A toy spider has eight legs, which ride in pairs on a moving beam along each side. This part is one pair; its mirror image makes up the rest.

What it has to do:
- Fit from outside into one hole of the beam: 6 mm thick, 6.4 mm bore, with a recess 7.8 mm wide and 2 mm deep at both faces. A wheel passes 0.2 mm behind the beam, so nothing may stand out there.
- Stay at whatever angle the child turns it to.
- Spread away from the next pair, whose hole is 12 mm to one side. On the other side, also at 12 mm, a pin's head 11.7 mm wide may stand 6 mm out from the beam.
- Keep its toes off the floor; the hole comes down to about 13.5 mm above it.
- Reach no more than 30 mm out from the beam.
- Survive being bent flat or sat on, and have no sharp ends.

200,000 a year.

Legs that stick out get bent, so they are of a soft TPE and spring back.

One leg goes straight out to 23 mm. The other turns aside, away from the neighbouring pair, and ends 16.5 mm out and 11.3 mm across. Its first knee is 5 mm up, which lifts it clear of the pin's head. Both legs rise 5 to 6 mm and end 1 to 2 mm above the hole's centre, so at the beam's lowest point the toes are still off the floor. They taper from 4.9 mm at the root to 2.2 mm, with round toes.

The plug is 6.7 mm thick in a 6.4 mm bore. That squeeze holds the legs at the angle they are turned to. A 7.6 mm collar fills the outer recess, 7.4 mm lips catch in the inner one, and a 1.2 mm slit lets them through. The plug ends 0.1 mm inside the beam's face, clear of the wheel.

A two-plate injection mould, parted along the legs, needs no slides.

The part in FreeCAD (millimetres):

```python
"""Leg pair A."""

import math
import FreeCAD as App
import Part
from FreeCAD import Vector

THICK = 6
BORE_D = 6.4
RECESS_D = 7.8
RECESS_DEPTH = 2
LIP_LAND = 0.2
LIP_ARC = 56
PEG_FLANK = 45  # degrees from the axis, on the side that catches
TIP_CHAMFER = 0.3
TIP_BACK = 0.1
LONG_LEG = [(-0.8, -0.3, -0.4), (7.4, 0, 6), (18.3, 0, 5.8), (23, 0, 1.2)]
SHORT_LEG = [(-0.8, 0.3, -0.2), (5.4, 4.8, 5), (11.4, 11.4, 5.2), (16.5, 11.3, 2)]
LEG_D = (4.9, 3.7, 2.8, 2.2)
KNEE_R = 2.6
TOE_R = 1
PLUG_COLLAR_D = 7.6
PLUG_D = 6.7  # squeezed in the bore, so that the legs stay as they are turned
PLUG_LIP_D = 7.4
PLUG_SLIT = 1.2
PLUG_SLIT_FROM = 2.4
SIDES = (-1, 1)


def snap_end(shank_d, layers, play, lip_d, flank=PEG_FLANK):
    """A shank along +z through so many flat pieces, with a ramped lip that catches in the last one's recess."""
    catch, tip = layers * THICK - RECESS_DEPTH + play, layers * THICK - TIP_BACK
    foot, crest = (catch + (d - BORE_D) / 2 / math.tan(math.radians(flank)) for d in (shank_d, lip_d))
    nose, root = tip - TIP_CHAMFER, shank_d / 2 - TIP_CHAMFER
    profile = [(0, 0), (shank_d / 2, 0), (shank_d / 2, nose), (root, tip), (0, tip), (0, 0)]
    face = Part.Face(Part.makePolygon([Vector(0, r, z) for r, z in profile]))
    end = face.revolve(Vector(0, 0, 0), Vector(0, 0, 1), 360)
    # Two narrow lips, which pass the bore when the tongues give
    profile = [(root, foot), (shank_d / 2, foot), (lip_d / 2, crest), (lip_d / 2, crest + LIP_LAND),
               (shank_d / 2, nose), (root, nose), (root, foot)]
    face = Part.Face(Part.makePolygon([Vector(r, 0, z) for r, z in profile]))
    lip = face.revolve(Vector(0, 0, 0), Vector(0, 0, 1), LIP_ARC)
    for side in SIDES:
        end = end.fuse(lip.rotated(Vector(0, 0, 0), Vector(0, 0, 1), 90 - 90 * side - LIP_ARC / 2))
    return end.removeSplitter()


def slit(start, end, width):
    """The slit, through along y, that parts a shank into two tongues."""
    y = -RECESS_D / 2
    left = Vector(-width / 2, y, start + width / 2)
    right = Vector(width / 2, y, start + width / 2)
    bottom = Part.Arc(left, Vector(0, y, start), right).toShape()
    sides = Part.makePolygon([right, Vector(width / 2, y, end), Vector(-width / 2, y, end), left])
    return Part.Face(Part.Wire([bottom] + sides.Edges)).extrude(Vector(0, RECESS_D, 0))


def leg(knees):
    """One tapering leg with two knees and a round toe."""
    points = [Vector(*p) for p in knees]
    ways = [(b - a).normalize() for a, b in zip(points, points[1:])]
    pieces = []
    start = points[0]
    for k, way in enumerate(ways):
        x_dir = way.cross(way.cross(Vector(0, 0, 1)))
        rotation = App.Rotation(x_dir, way.cross(x_dir), way, "ZXY")
        last = k == len(ways) - 1
        end = points[k + 1]
        if not last:
            bend = way.getAngle(ways[k + 1])
            setback = KNEE_R * math.tan(bend / 2)
            end = end - way * setback
        cone = Part.makeCone(LEG_D[k] / 2, LEG_D[k + 1] / 2, (end - start).Length)
        cone.Placement = App.Placement(start, rotation)
        pieces.append(cone)
        if not last:
            disc = Part.Face(Part.Wire(Part.makeCircle(LEG_D[k + 1] / 2)))
            disc.Placement = App.Placement(end, rotation)
            axis = way.cross(ways[k + 1]).normalize()
            arc_center = end + axis.cross(way) * KNEE_R
            pieces.append(disc.revolve(arc_center, axis, math.degrees(bend)))
            start = points[k + 1] + ways[k + 1] * setback
    limb = pieces[0].multiFuse(pieces[1:]).removeSplitter()
    toe = [e for e in limb.Edges if e.CenterOfMass.distanceToPoint(points[-1]) < 0.01]
    return limb.makeFillet(TOE_R, toe)


def make_leg_pair_a():
    """A split plug along -x with a long leg straight out and a short one toward +y."""
    inward = App.Placement(
        Vector(0, 0, 0),
        App.Rotation(Vector(0, 1, 0), Vector(0, 0, -1), Vector(-1, 0, 0), "ZXY"),
    ).toMatrix()
    limbs = [leg(LONG_LEG), leg(SHORT_LEG)]
    collar = Part.makeCylinder(PLUG_COLLAR_D / 2, RECESS_DEPTH)
    plug = collar.fuse(snap_end(PLUG_D, 1, 0, PLUG_LIP_D)).removeSplitter()
    pair = plug.transformed(inward)
    for limb in limbs:
        pair = pair.fuse(limb).removeSplitter()
    pair = pair.cut(slit(PLUG_SLIT_FROM, THICK, PLUG_SLIT).transformed(inward))
    return pair.removeSplitter()


result = make_leg_pair_a()
Part.show(result)
```
